A walk-behind glass lifter has a swing-out stabiliser on each side, and this piece carries its bracket out from the chassis spine. It starts on the spine's side, which is 100 mm high with corner radii of 9 mm; the piece's axis lies 14 mm above the middle of that side. It ends on a 140 × 86 mm flange plate. The plate's near face has its centre 152 mm out and 4 mm below the piece's own axis; the plate looks outward and 14 degrees downward. In side carry the stabiliser's roller pushes up with 2.9 kN, 710 mm from the spine. It works indoors, sometimes on a wet forecourt; 300 are needed a year.

The roller puts 2.9 × 0.71 = 2.1 kN·m on the joint at the spine, so the piece is a short cantilever in bending. Square S355 tube does this with two cuts and no forming.

I take 60 × 60 × 4. Its section modulus of about 15 cm³ gives 140 MPa, which leaves margin for the weld. A 50 mm tube of the same wall would see about 210 MPa there. At 60 mm it also stands within the spine's 100 mm side and the plate's 86 mm height. The plate has room for a fillet weld all round. The spine has it below and at the sides only: the tube's top face comes 6 mm below the spine's top, 3 mm past the flat, and a fillet would run thin on the rounded corner.

The inner end is sawn square. As drawn it lacks a bevel for the weld on top: before welding, the end of the top wall must be ground to 45 degrees through its full 4 mm, from outside, and butt-welded to the spine. The wall's inner edge still meets the flat. The outer end is sawn at 14 degrees, so the flange plate lies flat on it without a wedge: about 146 mm along the bottom and 160 mm along the top. The tube is painted with the welded chassis.

The model, in build123d:

```python
"""Outrigger beam."""

from math import acos, sin, tan
from build123d import *

X = Vector(1, 0, 0)
SIDES = (1, -1)  # right, left
SPINE_W = 80
BEAM = 60
BEAM_WALL = 4
BEAM_Z = 184
STAB_X, STAB_Y, STAB_Z, STAB_DROOP = 261, -240, 163, 14
STAB_BACK = 44
STAB_BACK_T = 12
OUTRIGGER_T = 15


def spot(frame, x, y, z):
    return (frame * Pos(x, y, z)).position


def heading(frame, way):
    return spot(frame, *way) - frame.position


STAB = [Pos(s * STAB_X, STAB_Y, STAB_Z) * Rot(0, s * STAB_DROOP, 0) for s in SIDES]


def rounded_face(points):
    """A polygon through (x, y) or (x, y, corner radius)."""
    ends = []
    for before, here, after in zip(points[-1:] + points, points, points[1:] + points[:1]):
        p, r = Vector(*here[:2]), here[2] if len(here) > 2 else 0
        a, b = (Vector(*before[:2]) - p).normalized(), (Vector(*after[:2]) - p).normalized()
        half = acos(max(-1, min(1, a.dot(b)))) / 2
        ends.append((p + a * (r / tan(half)), p + (a + b).normalized() * (r / sin(half) - r), p + b * (r / tan(half))) if r else (p, None, p))
    return chained(ends)


def chained(ends):
    edges = []
    for (start, middle, end), following in zip(ends, ends[1:] + ends[:1]):
        if middle is not None:
            edges.append(Edge.make_three_point_arc(start, middle, end))
        if (following[0] - end).length > 1e-6:
            edges.append(Edge.make_line(end, following[0]))
    face = Face(Wire(edges))
    return face if face.normal_at().Z > 0 else -face


class BoxSection(BaseSketchObject):
    """Stock rectangular tube, with a corner radius of one and a half walls."""

    def __init__(self, w, h, wall):
        outer, inner = (rounded_face([(sx * (w / 2 - t), sy * (h / 2 - t), 1.5 * wall - t) for sx, sy in ((1, 1), (-1, 1), (-1, -1), (1, -1))]) for t in (0, wall))
        super().__init__(Face(outer.outer_wire(), [inner.outer_wire()]))


end = spot(STAB[0], -STAB_BACK - STAB_BACK_T - OUTRIGGER_T, 0, 0) - Vector(SPINE_W / 2, STAB_Y, BEAM_Z)
with BuildPart() as part:
    with BuildSketch(Plane.YZ):
        BoxSection(BEAM, BEAM, BEAM_WALL)
    extrude(amount=STAB_X)
    split(bisect_by=Plane(end, z_dir=heading(STAB[0], -X)))

result = part.part
```
